Two long skirts close the left and right of a fume hood that slides back and forth over a welding table. From the middle of the hood's top face, each has its outer face 862.5 mm out and its lower edge 428 mm down; a top sheet 3 mm thick and 1,802 mm long is welded on above, end skirts 1,645 mm wide are welded on between the two, and a spark baffle inside ends 752.5 mm from the middle, with fume drawn up past its edge. Hot fume, sparks and a knock from a crane sling are to be expected, the weight hangs on the sliding frame, and 40 are needed a year.

The lower edge is free over 1.8 m, and that is where a sling would catch it. A plain sheet would buckle there, so the skirt is a pan with all four edges folded inward by 40 mm.

The lower fold stiffens the free edge. The upper one gives the top sheet a seat to be welded to. The two end folds reach exactly to where the end skirts begin. Toward the baffle, 70 mm stays open for the fume.

DC01 sheet of 1.9 mm keeps the skirt at about 14 kg, which matters because the whole hood slides. It is laser-cut and bent to a 2 mm inner radius, with the folds stopping short of the corners.

The pan is 1,802 mm long and 425 mm high. It is symmetrical, so one part serves left and right. It is coated after the hood is welded.

The model, in CadQuery:

```python
"""Hood side. The origin is the middle of its outer face; x runs along the hood, y points up and z out of the hood, so the folds, which reach down here, point into it."""

import math
import cadquery as cq

SHEET = 1.9
GUARD = 3.04
HOOD_SIZE = (1725, 1810)
HOOD_Z = (2912, 3340)
HOOD_FLANGE = 40


def folded(span, length, depth, t, radius):
    """A strip along x with both ends bent down; its outer face is z = 0."""
    base = cq.Workplane("XY", origin=(0, 0, -depth))
    centered = (True, True, False)
    outer = base.box(span, length, depth, centered=centered).edges(">Z and |Y").fillet(radius + t)
    inner = base.box(span - 2 * t, length, depth - t, centered=centered).edges(">Z and |Y").fillet(radius)
    return outer.cut(inner)


def bend_radius(t):
    return math.ceil(t if t < 6 else 1.5 * t)


WIDE_BEND = 4  # inner radius on large pans, which are bent in a 25 mm die


def tray(width, height, depth, t=SHEET):
    """A pan folded from one sheet: its face is z = 0, and its flanges reach down."""
    radius = WIDE_BEND if max(width, height) > 1500 and min(width, height) > 600 else bend_radius(t)
    corner = 2 * (t + radius)
    along = folded(width, height - corner, depth, t, radius)
    across = folded(height, width - corner, depth, t, radius).rotate((0, 0, 0), (0, 0, 1), 90)
    return along.union(across)


HOOD_H = HOOD_Z[1] - HOOD_Z[0] - GUARD

result = tray(HOOD_SIZE[1] - 8, HOOD_H, HOOD_FLANGE)
```
